Inside a toy's reversing switch, a plastic lever swings 25° each way. This part rides in it and links two fixed contacts.

- Datum: the lever's pivot. The part sits in a pocket centred 5.4 mm from it, 4.6 mm wide radially, 8.1 mm long and 1.0 mm deep.
- The contacts' faces lie 1.35 mm from the pocket's floor.
- The supply contact lies outside radius 5.8 mm and reaches 4 mm to each side of the line from pivot to pocket at mid throw. It must stay connected at every angle.
- Motor contacts lie between radii 2.8 and 5.0 mm, starting 1.5 mm to each side of that line. One is to be connected at each end of the throw, and neither at centre.
- The contacts may differ slightly in height.
- 1.6 A at most.

The switch takes two, so 40,000 a year.

The part has to press on two contacts at once within 1.35 mm, so it is a thin bow of phosphor bronze, 0.08 mm thick. It is stamped and bent from strip, and nickel plated.

The bow stands on two short feet in the pocket, which traps it without any fastening. It is 4.4 mm wide and 7.5 mm long, and spreads to about 7.8 mm when pressed. Each side rises at 29° to a crest in the middle. It is bent sharper than it sits, so that closing the switch loads it. With a bend of 44° at the crest, as it sits, it would be 1.38 mm high and pressed by only 0.03 mm, with less than 0.05 N on each contact. So the crest is bent 14° further, to 58°: the bow stands 1.85 mm high when free and is pressed by 0.5 mm, and each finger presses with about 0.5 N. The free bow stands on the tips of its feet, which tilt by 7° and settle as it is pressed.

A slit 0.8 mm wide parts the bow into two fingers of 1.8 mm, joined by 1 mm of metal at each end. The slit runs over the gap between radii 5.0 and 5.8 mm, so each finger has a contact to itself and follows its height.

Contact is made only along the crest. At centre the inner finger's crest lies in the 3 mm gap between the motor contacts, which is the off position.

CAD program (FreeCAD, mm):

```python
"""Wiper. A slit bow that stands on both feet in the lever, drawn free; its crest is bent 14 degrees further than it sits, so each finger presses on its own contact.
The origin is the middle of the pocket's floor, 5.4 mm from the lever's pivot; Y points to the contacts and Z lies along the radius."""

from math import cos, radians, sin
import FreeCAD as App
import Part
from FreeCAD import Vector

WIPER_T = 0.08
WIPER_W = 4.4
WIPER_PATH = [0.5, (22, 0.3), 3.3, (-58, 0.5), 3.3, (22, 0.3), 0.5]
WIPER_TILT = 7  # of the free feet, which settle on the pocket's floor when the crest is pressed
WIPER_SLIT, WIPER_SLIT_END = 0.8, 1  # parts it into a finger for each contact


def polar(r, angle, centre=Vector(0, 0, 0)):
    return centre + Vector(r * cos(radians(angle)), r * sin(radians(angle)), 0)


def strip_line(path, t, start=Vector(0, 0, 0), angle=0):
    """Stations (point, heading, centre of the bend before it) along the middle of a bent strip."""
    stations = [(start, angle, None)]
    for step in path:
        point, angle, _ = stations[-1]
        if isinstance(step, tuple):
            turn, radius = step
            hand = 90 if turn > 0 else -90
            centre = polar(radius + t / 2, angle + hand, point)
            stations.append((polar(radius + t / 2, angle + turn - hand, centre), angle + turn, centre))
        else:
            stations.append((polar(step, angle, point), angle, None))
    return stations


def strip_section(path, t, start=Vector(0, 0, 0), angle=0):
    """The edge view of a bent strip."""
    stations = strip_line(path, t, start, angle)
    sides = []
    for hand in (90, -90):
        side = []
        for (p, a, _), (q, b, centre) in zip(stations, stations[1:]):
            first, last = polar(t / 2, a + hand, p), polar(t / 2, b + hand, q)
            if centre is not None:
                outward = (first + last - centre * 2).normalize()
                middle = centre + outward * first.distanceToPoint(centre)
                side.append(Part.Arc(first, middle, last).toShape())
            else:
                side.append(Part.LineSegment(first, last).toShape())
        sides.append(side)
    start_cap, end_cap = [
        Part.LineSegment(polar(t / 2, a + 90, p), polar(t / 2, a - 90, p)).toShape()
        for p, a, _ in (stations[0], stations[-1])
    ]
    upper, lower = sides
    return Part.Face(Part.Wire(upper + [end_cap] + lower[::-1] + [start_cap]))


def strip_span(path, t, angle=0):
    return strip_line(path, t, angle=angle)[-1][0].x


span = strip_span(WIPER_PATH, WIPER_T, WIPER_TILT)
section = strip_section(WIPER_PATH, WIPER_T, Vector(-span / 2, WIPER_T / 2, 0), WIPER_TILT)
wiper = section.translated(Vector(0, 0, -WIPER_W / 2)).extrude(Vector(0, 0, WIPER_W))

r = WIPER_SLIT / 2
x = span / 2 - WIPER_SLIT_END - r  # centre of the slit's round end
slit = Part.Wire([
    Part.LineSegment(Vector(-x, -span, -r), Vector(x, -span, -r)).toShape(),
    Part.Arc(Vector(x, -span, -r), Vector(x + r, -span, 0), Vector(x, -span, r)).toShape(),
    Part.LineSegment(Vector(x, -span, r), Vector(-x, -span, r)).toShape(),
    Part.Arc(Vector(-x, -span, r), Vector(-x - r, -span, 0), Vector(-x, -span, -r)).toShape(),
])
wiper = wiper.cut(Part.Face(slit).extrude(Vector(0, 2 * span, 0)))

result = wiper
Part.show(result)
```
